- Carries three round panel sockets (charger, network, hand remote) on the side of a robot's battery box. Datum: middle of the socket row, on the box's outer face.
- Sockets: 16 mm thread, 19 mm flange, 24 mm apart in a row. Each reaches 13 mm behind its panel face and is held by a nut 19 mm across flats and 3 mm thick.
- The box wall has an opening of 76 × 28 mm round the datum, and M3 nuts 44 mm to each side.
- The battery's side lies 17 mm inside the box's outer face. The terminals must stay at least 15 mm from it.
- Loads: plugs pushed in and pulled out by hand.
- Outdoors, close to the ground, with splashes; 60 a year.

The terminals decide the depth. Mounted flush, they would end 17 - 13 = 4 mm from the battery, so the sockets have to stand out from the box. With the panel face 12 mm out, the gap is 16 mm.

That makes a shallow tray, 100 × 36 × 12 mm. It is printed in ASA on its face, which gives the visible side a flat start, and then painted. ASA stands weather, and 60 a year don't pay for a mould.

The front wall is 3 mm thick, with three 16.2 mm holes. Behind it the room matches the box's 76 × 28 mm opening, so the nuts can be reached from inside before the plate goes on. At 24 mm pitch the nuts' corners still pass each other by 2 mm.

The two M3 screws sit in 6.5 mm counterbores on 4 mm of plastic. Short screws do, and their heads are out of the way of the plugs.

Screwed on dry, the plate would let splashes creep under its rim, which is only 4 mm wide above and below the opening, to the battery. So the rim gets an unbroken 2 mm bead of silicone sealant all round the opening, just before the plate is screwed on. The silicone is a neutral-curing one, because the acid that the common kind gives off corrodes terminals. The screws' threads are sealed by the medium thread lock that holds them; it goes into the nuts, not on the screws, because it can crack ASA.

The model, in build123d:

```python
"""Socket plate. Carries the three sockets so far out that their terminals stay 16 clear of the pack.

Drawn where it sits on the robot: the brief's datum is at (-78, 7, 184), -x points out of the box, the row runs along y, and z is up.
"""

import math
from build123d import *

CLEAR = {2.5: 2.9, 3: 3.4, 4: 4.5, 5: 5.5, 6: 6.6}
BOX_W = 156
SOCKET_Y, SOCKET_Z, SOCKET_PITCH = 7, 184, 24
SOCKETS, SOCKET_HOLE = [(y, SOCKET_Z) for y in (SOCKET_Y - SOCKET_PITCH, SOCKET_Y, SOCKET_Y + SOCKET_PITCH)], 16.2
SOCKET_PLATE, SOCKET_ROOM, SOCKET_WALL, SOCKET_SEAT = (100, 36, 12), (76, 28), 3, 4
SOCKET_SCREWS = [(SOCKET_Y + y, SOCKET_Z) for y in (-44, 44)]
DOWN = (Align.CENTER, Align.CENTER, Align.MAX)


def outline(points):
    """A face through corners (x, y) or (x, y, radius)."""
    corners, runs = [Vector(*p[:2]) for p in points], []
    for k, p in enumerate(points):
        here = corners[k]
        back, ahead = ((corners[j % len(points)] - here).normalized() for j in (k - 1, k + 1))
        half = math.radians(back.get_angle(ahead)) / 2
        if len(p) > 2 and p[2]:
            cut = p[2] / math.tan(half)
            runs.append([here + back * cut, here + (back + ahead).normalized() * p[2] * (1 / math.sin(half) - 1), here + ahead * cut])
        else:
            runs.append([here])
    edges = []
    for run, following in zip(runs, runs[1:] + runs[:1]):
        edges += [Edge.make_three_point_arc(*run)] if len(run) == 3 else []
        edges.append(Edge.make_line(run[-1], following[0]))
    face = Face(Wire(edges))
    return face if face.normal_at().Z > 0 else -face


def side_view(points, x=0):
    return Plane.YZ.offset(x) * outline(points)


def aim(point, way):
    return Location(Plane(origin=point, z_dir=way))


def sideways(points, x):
    """Places (y, z) on the face at x: holes and shanks go toward the middle."""
    return [aim((x, y, z), (math.copysign(1, x), 0, 0)) for y, z in points]


def drill(places, d, depth):
    with Locations(*places):
        Cylinder(d / 2, depth, align=DOWN, mode=Mode.SUBTRACT)


def window(x, y, width, length, radius):
    return [(x + i * width / 2, y + j * length / 2, radius) for i, j in ((1, -1), (1, 1), (-1, 1), (-1, -1))]


(length, height, depth), wall = SOCKET_PLATE, -BOX_W / 2
with BuildPart() as plate:
    extrude(side_view(window(SOCKET_Y, SOCKET_Z, length, height, 4), wall), -depth)
    chamfer(plate.faces().sort_by(Axis.X)[0].edges(), 1)
    extrude(side_view(window(SOCKET_Y, SOCKET_Z, *SOCKET_ROOM, 4), wall), SOCKET_WALL - depth, mode=Mode.SUBTRACT)  # the rim round it is bedded in silicone on the box
    drill(sideways(SOCKETS, wall - depth), SOCKET_HOLE, SOCKET_WALL)
    drill(sideways(SOCKET_SCREWS, wall - depth), 6.5, depth - SOCKET_SEAT)
    drill(sideways(SOCKET_SCREWS, wall - depth), CLEAR[3], depth)

result = plate.part
```
